- The hub of a hand-wound reel that pays out 60 m of twin line from a rescue robot.
- It turns on a fixed steel spindle, 15.8 mm in diameter. From the spindle's shoulder, the datum, to its end are 72.4 mm. The last 1.4 mm belong to a spring washer that brakes the reel.
- A 2 mm side disc, 185 mm across, goes on each end of the hub. Each is held by three M4 x 12 screws on a 21 mm radius.
- Slow turning by hand, in dust, with no one to oil it.
- 25 a year.

With no oil and plenty of dust, the hub should be its own bearing. Acetal runs dry on steel, so I turn it from bar and ream the bore to 16 mm, which gives 0.2 mm of play. A mould would never pay at 25 a year.

The length follows from the spindle: 72.4 less 1.4 for the spring and 4 for the discs leaves 67 mm. A millimetre more and the washer would be crushed and the reel would bind.

The screws reach 10 mm past a disc, so each end has three blind M4 threads 11 mm deep. A diameter of 58 mm leaves 6 mm of plastic outside those threads, and most of the discs' height for line. The four edges of the bore and the outside are chamfered 0.5 mm.

CAD program (FreeCAD, mm):

```python
"""Reel core. z starts at the hub's inner end, 2 mm out from the spindle's shoulder: a side disc lies between."""

import FreeCAD as App
import Part
from FreeCAD import Vector
from math import cos, radians, sin

Z = Vector(0, 0, 1)
REEL_CORE_L = 67
REEL_SCREW_R = 21
COARSE = {3: 0.5, 4: 0.7, 5: 0.8, 6: 1, 8: 1.25, 10: 1.5, 12: 1.75, 16: 2}


def ring(radius, count, start=90):
    return [(radius * cos(radians(start + k * 360 / count)), radius * sin(radians(start + k * 360 / count))) for k in range(count)]


def drilled(d, depth):
    """Diameter and depth of the drill that goes before a tap."""
    return round(d - COARSE[d] + 0.01, 1), depth + 2 * COARSE[d]


def tapped(at, along, d, depth):
    """A blind tapped hole, with the drill's cone at its end."""
    thread = Part.makeCylinder(d / 2, depth, at, along)
    d, depth = drilled(d, depth)
    drill = Part.makeCylinder(d / 2, depth, at, along)
    tip = Part.makeCone(d / 2, 0, 0.3 * d, at + along * depth, along)
    return thread.fuse([drill, tip])


def sleeve(outside, inside, span, c=0.5):
    """A ring with its four edges chamfered."""
    a, b, (z0, z1) = inside / 2, outside / 2, span
    base = Vector(0, 0, z0)
    body = Part.makeCylinder(b, z1 - z0, base).cut(Part.makeCylinder(a, z1 - z0, base))
    return body.makeChamfer(c, [e for e in body.Edges if isinstance(e.Curve, Part.Circle)])


REEL_CORE_HOLES = [tapped(Vector(*at, z), along, 4, 11) for at in ring(REEL_SCREW_R, 3) for z, along in ((0, Z), (REEL_CORE_L, Z * -1))]

core = sleeve(58, 16, (0, REEL_CORE_L))
for hole in REEL_CORE_HOLES:
    core = core.cut(hole)

result = core
Part.show(result)
```
